Inside a hand-worked puppet, each of the user's four fingers, up to 16 mm across, hooks through a loop and draws a 0.6 mm braided cord straight down by about 19 mm, with as much as 50 N. From one cord line to the next is 19.5 mm sideways and at least 7.5 mm along the finger, and neighbouring loops must pass each other at any stroke; the cord's length has to be set to suit the user with a small hand tool, without tying a knot. The yearly need is 200.

A 16 mm finger gets a 19 mm bore. With any useful wall the loop is then wider than the 19.5 mm lane, so neighbours have to pass one behind the other. The band is therefore 6 mm wide, which leaves 1.5 mm between bands at the 7.5 mm stagger.

The outline is an ellipse: 1.25 mm of wall beside the finger, where width is scarce, and 3 mm above and below, where the pull bends the loop most. Each side carries 25 N on 7.3 mm², a mean of 3.4 MPa. Bending adds to that, so the loop is pull-tested. It is printed flat in PA12 powder, so the load runs along the layers, and the band's edges are rounded to 0.5 mm for the skin.

The cord takes two turns through a 2 mm eye above the middle, which shed most of the load. Its tail ends under the head of a 2.2 mm screw in a 6 mm boss beside the eye. Loosening that screw resets the length. The boss face is sunk 1.5 mm, so the 1.8 mm head stands 0.3 mm proud when bare, and at most 0.9 mm with one thickness of cord under it. That still leaves 0.6 mm to the next band.

CAD program (FreeCAD, mm):

```python
"""Pull ring."""

import math
import FreeCAD as App
import Part
from FreeCAD import Vector

LEAD_IN = 0.3
PULL_BORE = 19
PULL_W = 6
PULL_SIDE, PULL_END = 1.25, 3  # a ring's wall beside the finger, and above and below it
PULL_EDGE_R = 0.5
PULL_EYE_D, PULL_EYE_BORE, PULL_EYE_T = 5, 2, 3.5
CLAMP_X, CLAMP_D, CLAMP_SINK = 7, 6, 1.5  # beside the eye, the boss of the screw that clamps the cord; its face lies this far in
SCREW_HEAD_D = 4.2
CLAMP_SCREW_L = 4.5
PILOT_D = 1.7
FRONT = Vector(0, -1, 0)
BACK = Vector(0, 1, 0)


def eye_height(bore):
    """From a ring's centre up to its eye."""
    return bore / 2 + PULL_END + PULL_EYE_BORE / 2


def clamp_place(bore):
    """The face on a ring against which the screw's head clamps the cord."""
    reach = (bore + CLAMP_D) / 2 + PULL_SIDE
    return Vector(CLAMP_X, CLAMP_SINK - PULL_W / 2, math.sqrt(reach**2 - CLAMP_X**2))


bore = PULL_BORE

outline = Part.Ellipse(
    Vector(0, PULL_W / 2, bore / 2 + PULL_END),
    Vector(-(bore / 2 + PULL_SIDE), PULL_W / 2, 0),
    Vector(0, PULL_W / 2, 0),
)
ring = Part.Face(Part.Wire(outline.toShape())).extrude(FRONT * PULL_W)
ring = ring.cut(Part.makeCylinder(bore / 2, PULL_W, Vector(0, -PULL_W / 2, 0), BACK))
ring = ring.makeFillet(PULL_EDGE_R, [e for e in ring.Edges if not isinstance(e.Curve, Part.Line)])

eye_z = eye_height(bore)
ring = ring.fuse(Part.makeCylinder(PULL_EYE_D / 2, PULL_EYE_T, Vector(0, -PULL_EYE_T / 2, eye_z), BACK))
ring = ring.cut(Part.makeCylinder(PULL_EYE_BORE / 2, PULL_W, Vector(0, -PULL_W / 2, eye_z), BACK))

clamp = clamp_place(bore)
ring = ring.fuse(Part.makeCylinder(CLAMP_D / 2, CLAMP_SCREW_L + LEAD_IN, clamp, BACK))
ring = ring.cut(Part.makeCylinder(SCREW_HEAD_D / 2 + LEAD_IN, PULL_W, clamp, FRONT))
ring = ring.cut(Part.makeCylinder(PILOT_D / 2, PULL_W, clamp, BACK))

result = ring
Part.show(result)
```
